Only one of the two arms under a robot's tipping tray is driven. This part makes the other follow without twisting the tray. 400 a year, indoors.

The arms swing 45 degrees about a common hinge. Their facing sides are 164 apart. Centred 80 from the hinge, each arm (7.94 thick) has three 5.5 holes on a 12 circle for M5 x 20 screws, put in from outside and tightened to about 6 kN each. Between the arms stand two uprights with curved slots, 25.2 wide, on the same 80 radius; the part runs through both, and their ends catch it if the tray overtravels.

It must pass 19 N m from arm to arm. The arms find their true angle only once they sit in their bearings, so the joint has to allow for drilling errors and must not slip afterwards.

The bar has to hold by friction, since the screws' play in the 5.5 holes is what lets the arms settle before tightening. So the grip's radius matters most.

Round 6061 aluminium bar, 22.2 in diameter, is used as drawn; it leaves 1.5 mm each side in the slots. The ends are faced to 164 overall and relieved by 0.5 over 18 diameter, so each arm is clamped on the outer rim, at a mean radius of 10. With a friction of 0.15 that grips 3 x 6,000 x 0.15 x 0.010 = 27 N m. If the contact gathered round the screws, at a radius of 6, it would be 16 N m and slip.

Three M5 threads per end run 14 deep from the relief's floor; the screws use 11.5 of that. The twist itself is small work for the bar: 19 N m gives about 9 MPa.

The part in FreeCAD (millimetres):

```python
"""Tie bar."""

import math
import FreeCAD as App
import Part
from FreeCAD import Vector

PITCH = {3: 0.5, 4: 0.7, 5: 0.8, 8: 1.25}
CORE = {3: 2.5, 4: 3.3, 5: 4.2, 8: 6.8}
UPRIGHT_X = 76
TIE_D = 22.225
TIE_CIRCLE = 12
TIE_RELIEF = (18, 0.5)
LIFT_X = UPRIGHT_X + 6


def polar(r, angle, about=(0, 0)):
    return about[0] + r * math.cos(math.radians(angle)), about[1] + r * math.sin(math.radians(angle))


TIE_TURNS = (0, 120, 240)


def holes(piece, z, points, d, depth):
    """Holes in the piece, square to the plane at height z and as deep to each side of it."""
    for x, y in points:
        piece = piece.cut(Part.makeCylinder(d / 2, 2 * depth, Vector(x, y, z - depth)))
    return piece


def tapped(piece, z, points, size, depth):
    """Blind threads, drilled three pitches deeper."""
    piece = holes(piece, z, points, size, depth)
    return holes(piece, z, points, CORE[size], depth + 3 * PITCH[size])


TIE_HOLES, TIE_FLOOR, TIE_THREAD = [polar(TIE_CIRCLE / 2, turn) for turn in TIE_TURNS], LIFT_X - TIE_RELIEF[1], 14

bar = Part.makeCylinder(TIE_D / 2, 2 * LIFT_X, Vector(0, 0, -LIFT_X))
for end in (-1, 1):
    bar = holes(bar, end * LIFT_X, [(0, 0)], *TIE_RELIEF)
    bar = tapped(bar, end * TIE_FLOOR, TIE_HOLES, 5, TIE_THREAD)

result = bar.removeSplitter()
Part.show(result)
```
